Design the needle that meters exhaust air in a hand-set throttle. Datum is the wide edge of its seat; the knob side is positive.

The seat is a brass cone, 4° a side, 5.17 across at 0 and 5.0 at -1.2, with a 5 mm bore beyond. Outward, the sleeve's bore is 6 mm up to 8.4. The cartridge follows: a 6.3 H7 bore from 8.4 to 18.4, its first 1 mm a lead-in, then M5.5 x 0.5 thread to 23.9. The needle enters from the seat end before the sleeve does. The knob has a 4 mm hole and seats at 24.9; its outer face is at 29.4.

Those are shut positions. From there it opens 6 mm, must stop against the bore's end, and keeps 1 mm spare inward. The first turns should be fine, the last should give 19 mm². It seals 15 bar and takes 0.5 N m at either stop. We use 6,000 a year.

Fine control first and a full bore at twelve turns need more than one taper. The 4° cone matches the seat and opens about 0.55 mm² in the first turn. Cones of 12° and 30° towards the tip then bring the gap to about 20 mm².

A collar 6.22 mm across and 3 long starts at 9.4, which leaves the spare 1 mm before the sleeve. It stops the needle at the end of the 6.3 mm bore, so air can't drive it out. Its groove, 4.7 at the root and 1.4 wide, squeezes a 1 mm O-ring by 20%.

The thread engages 5.5 mm when shut and still 4 mm when open, against 31.2 mm² x 1.5 MPa = 47 N. A 4.7 mm undercut lets the thread finish before the collar.

The stem is 4.02 mm and knurled, to carry the knob's torque. I turn it all from C360 brass in one chucking, with a centre hole in the tip to support the slender bar.

The part in FreeCAD (millimetres):

```python
"""Needle. The fine cone beds in the seat when shut; the collar stops under the thread when open.

z runs from the tip towards the knob; the brief's datum, the seat's wide edge, is at z = 5 when shut.
"""

from math import radians, tan
import FreeCAD as App
import Part
from FreeCAD import Vector


def flare(length, angle):
    """What a cone gains in diameter, at so many degrees a side."""
    return 2 * length * tan(radians(angle))


LENGTH = 64
END = LENGTH / 2
EDGE = 0.2  # broken edges
CENTRE_POINT = 60
MOUTH_DEPTH = 4  # the cartridge's shoulder
CHECK_DEPTH = 19.2
GROOVE_W = 1.4
GLAND = 0.8
CHECK_X = END - CHECK_DEPTH
KNOB_L = 13
KNOB_GAP = 0.5
STEM_D = 4
CUP_DEPTH = 8.5
KNOB_X = END + KNOB_GAP
PLAY = 0.08
STEM_PRESS = 0.02
OVERTRAVEL = 1  # room ahead of knob and collar when the needle is shut
BARREL_L = 12
HEAD_L = 3.5
SPIGOT_L = 4
GUIDE_D = 6.3
FEED_D = 5.5
COLLAR_L = 3
RIM_L = 1
SPIGOT_DEPTH = RIM_L + SPIGOT_L
HEAD_Z = BARREL_L - HEAD_L
CARTRIDGE_X = END - MOUTH_DEPTH - HEAD_Z
SEAL_T = 1.5
SEAL_LIFT = 1
FLANGE_W = 0.8
ORIFICE_D, SEAT_L, SEAT_TAPER = 5, 1.2, 4  # the needle's seat is a cone, degrees a side
SEAT_D = ORIFICE_D + flare(SEAT_L, SEAT_TAPER)
SLEEVE_X = CHECK_X - FLANGE_W
STOP_Z = FLANGE_W + SEAL_T + SEAL_LIFT
SEAT_Z = STOP_Z + FLANGE_W
TIP_IN_SEAT, MID_Z, FINE_Z, SHANK_Z = 5, 1.5, 3, 6.5
TIP_TAPER, MID_TAPER = 30, 12  # degrees a side
CENTRE_D = 1.5
UNDERCUT_D, UNDERCUT_W, FEED_CHAMFER = 4.7, 1.5, 0.3
SHANK_D = SEAT_D + flare(SHANK_Z - TIP_IN_SEAT, SEAT_TAPER)
FINE_D = SEAT_D - flare(TIP_IN_SEAT - FINE_Z, SEAT_TAPER)
MID_D = FINE_D - flare(FINE_Z - MID_Z, MID_TAPER)
NOSE = [(MID_D - flare(MID_Z, TIP_TAPER), 0), (MID_D, MID_Z), (FINE_D, FINE_Z), (SHANK_D, SHANK_Z)]  # diameter, z
NEEDLE_X = SLEEVE_X + SEAT_Z - TIP_IN_SEAT
COLLAR_Z = CARTRIDGE_X + SPIGOT_DEPTH + OVERTRAVEL - NEEDLE_X
STEM_Z = KNOB_X + CUP_DEPTH - NEEDLE_X
NEEDLE_L = KNOB_X + KNOB_L - NEEDLE_X


def point_length(d, angle):
    return d / 2 / tan(radians(angle / 2))


def groove(d, root_d, z, width):
    """The profile of a turned groove that starts at z."""
    return [(d, z), (root_d, z), (root_d, z + width), (d, z + width)]


collar_d = GUIDE_D - PLAY
stem_d = STEM_D + STEM_PRESS
collar_top = COLLAR_Z + COLLAR_L
undercut_top = collar_top + UNDERCUT_W

# diameter, z
profile = [
    (0, point_length(CENTRE_D, CENTRE_POINT)),
    (CENTRE_D, 0),
    *NOSE,
    (SHANK_D, COLLAR_Z),
    (collar_d, COLLAR_Z),
    *groove(collar_d, GUIDE_D - 2 * GLAND, COLLAR_Z + (COLLAR_L - GROOVE_W) / 2, GROOVE_W),
    (collar_d, collar_top),
    (UNDERCUT_D, collar_top),
    (UNDERCUT_D, undercut_top),
    (FEED_D, undercut_top),
    (FEED_D, STEM_Z - FEED_CHAMFER),
    (FEED_D - 2 * FEED_CHAMFER, STEM_Z),
    (stem_d, STEM_Z),  # knurled under the knob, drawn plain
    (stem_d, NEEDLE_L - EDGE),
    (stem_d - 2 * EDGE, NEEDLE_L),
    (0, NEEDLE_L),
]
points = [Vector(d / 2, 0, z) for d, z in profile]
face = Part.Face(Part.makePolygon(points + [points[0]]))
needle = face.revolve(Vector(0, 0, 0), Vector(0, 0, 1), 360)

result = needle
Part.show(result)
```
